- Carries a table's top on the pivot pin at the head of its lifting arm; one at each end of the pin.
- Datum: the pin's axis.
- The frame member it joins is a box tube 40 mm high. Its underside is 71 mm above the datum, and its outer side face is vertical. A loose panel lies on the tube's top.
- The pin is 19.9 mm, pushed in from one side through both lugs.
- A keeper that stops the pin turning needs an M5 thread 48 mm above the datum.
- Load: dog and top at this end, about 1,030 N per lug.
- Both holes must line up after welding.
- 3,000 a year.

Flat plate against the tube's side is the shortest path from frame to pin. I use 6 mm S355, 44 mm wide. It rises 102 mm above the pin, so it overlaps the tube by 31 mm for welding and stays 9 mm below the panel.

Stress doesn't set the size: the top stands above the pin and presses the lug down on it, with only 1,030 / (19.9 x 6) = 9 MPa in the hole. The thickness gives the M5 keeper screw seven threads and keeps the 71 mm drop from flexing sideways. Below the pin 20 mm of plate remains, half of it solid beyond the hole.

The outline is laser cut with 4 mm corners and tumbled. The pin hole is left out until the frame is welded, then both lugs are drilled 20.2 mm in line. The keeper thread is in every lug, so one part fits either side. Powder coating comes last, with the keeper threads plugged.

CAD program (FreeCAD, mm):

```python
"""Head lug."""

import FreeCAD as App
import Part
from FreeCAD import Vector

PIN_HOLE = 20.2
KEEPER_L = 48
KEEPER_SCREW = 5
LUG_W, LUG_T, LUG_NOSE, LUG_RISE = 44, 6, 20, 102

lug = Part.makeBox(LUG_W, LUG_NOSE + LUG_RISE, LUG_T, Vector(-LUG_W / 2, -LUG_NOSE, 0))
corners = [e for e in lug.Edges if abs(e.tangentAt(e.FirstParameter).z) > 0.99]
lug = lug.makeFillet(4, corners)

pin_hole = Part.makeCylinder(PIN_HOLE / 2, LUG_T + 2, Vector(0, 0, -1))
keeper_hole = Part.makeCylinder(KEEPER_SCREW / 2, LUG_T + 2, Vector(0, KEEPER_L, -1))

result = lug.cut(pin_hole).cut(keeper_hole)
Part.show(result)
```
